In a servo motor's holding brake this disc turns with the shaft and is clamped by 141 N between an end plate and an armature; it must hold 1.3 N m even if friction falls to 0.3, and run free at 6,000 rpm. From the end plate's rear face, the plate is 2.4 mm thick with a 29 mm bore, the armature is 48 mm across, and the spacers that join plate and magnet, ground to suit the disc, reach in to 19.75 mm from the axis. It slides on a hub with twelve teeth 2.6 mm wide, 20 mm at the root and 23 mm at the tip, which ends 2.3 mm behind that face, and it must find the hub blind before a 4 mm spigot elsewhere enters its bore; 20,000 a year.

Torque from a fixed force needs radius, so the friction rings lie at the very edge, from 33.4 to 38.6 mm. Their mean radius is 18 mm, and two faces hold 2 x 0.3 x 141 x 0.018 = 1.52 N m. The spacers keep 0.45 mm of clearance. Inside the rings both faces are 0.3 mm lower, so nothing touches at a smaller radius.

The whole disc is fibre-filled phenolic, hot pressed in one piece and faced to 3 mm. No lining has to be glued on.

A plain disc would overlap the hub by 2.3 mm and meet it only after the spigot had entered. A boss 3 mm long, 27.4 mm across, passes through the plate's bore and makes the overlap 5.3 mm, so the teeth meet first. The bore flares over its first millimetre to help them.

The model, in build123d:

```python
"""Friction disc. z = 0 is the end plate's rear face; the boss, toward -z, meets the hub before the spigot enters its bore."""

from math import radians, tan
from build123d import *

DRAFT_OUT = 2
DISC_D, DISC_T, LINING_D, LINING_T, DISC_BOSS_D, DISC_BOSS_L = 38.6, 3, 33.4, 0.3, 27.4, 3
SPLINES, SPLINE_ROOT, SPLINE_TIP, SPLINE_W, SPLINE_PLAY = 12, 20, 23, 2.6, 0.12
SPLINE_LEAD = 0.7
SPLINE_LEAD_L = 1
SPLINE_DRAFT = 0.6


def half_section(contour):
    """The face inside a closed turned contour."""
    with BuildSketch(Plane.XZ) as section:
        with BuildLine():
            Polyline(*[(d / 2, z) for d, z in contour], close=True)
        make_face()
    return section.sketch


def spline_section(play=0.0, z=0):
    with BuildSketch(Plane.XY.offset(z)) as section:
        Circle(SPLINE_ROOT / 2 + play)
        with PolarLocations(SPLINE_ROOT / 2, SPLINES):
            RectangleRounded(SPLINE_TIP - SPLINE_ROOT + 2 * play, SPLINE_W + 2 * play, 0.5 + play)
    return section.sketch


def slope(depth, angle):
    """What a drafted wall adds to a diameter."""
    return 2 * depth * tan(radians(angle))


def disc_splines():
    """The room for the hub: drafted, and flared at the boss's end."""
    back = DISC_T - LINING_T
    throat = SPLINE_PLAY + slope(back + DISC_BOSS_L - SPLINE_LEAD_L, SPLINE_DRAFT) / 2
    with BuildPart() as room:
        loft([spline_section(SPLINE_PLAY + SPLINE_LEAD, -DISC_BOSS_L), spline_section(throat, SPLINE_LEAD_L - DISC_BOSS_L), spline_section(SPLINE_PLAY, back)], ruled=True)
    return room.part


stock = 0.0

front, back = -stock, DISC_T + stock
with BuildPart() as disc:
    revolve(half_section([(0, -DISC_BOSS_L), (DISC_BOSS_D, -DISC_BOSS_L), (DISC_BOSS_D + slope(DISC_BOSS_L, DRAFT_OUT), LINING_T), (LINING_D - 1, LINING_T), (LINING_D, 0),
                          *[(LINING_D, front)] * bool(stock), (DISC_D, front), (DISC_D, back), *[(LINING_D, back)] * bool(stock), (LINING_D, DISC_T), (LINING_D - 1, DISC_T - LINING_T), (0, DISC_T - LINING_T)]))
    add(disc_splines(), mode=Mode.SUBTRACT)

result = disc.part
```
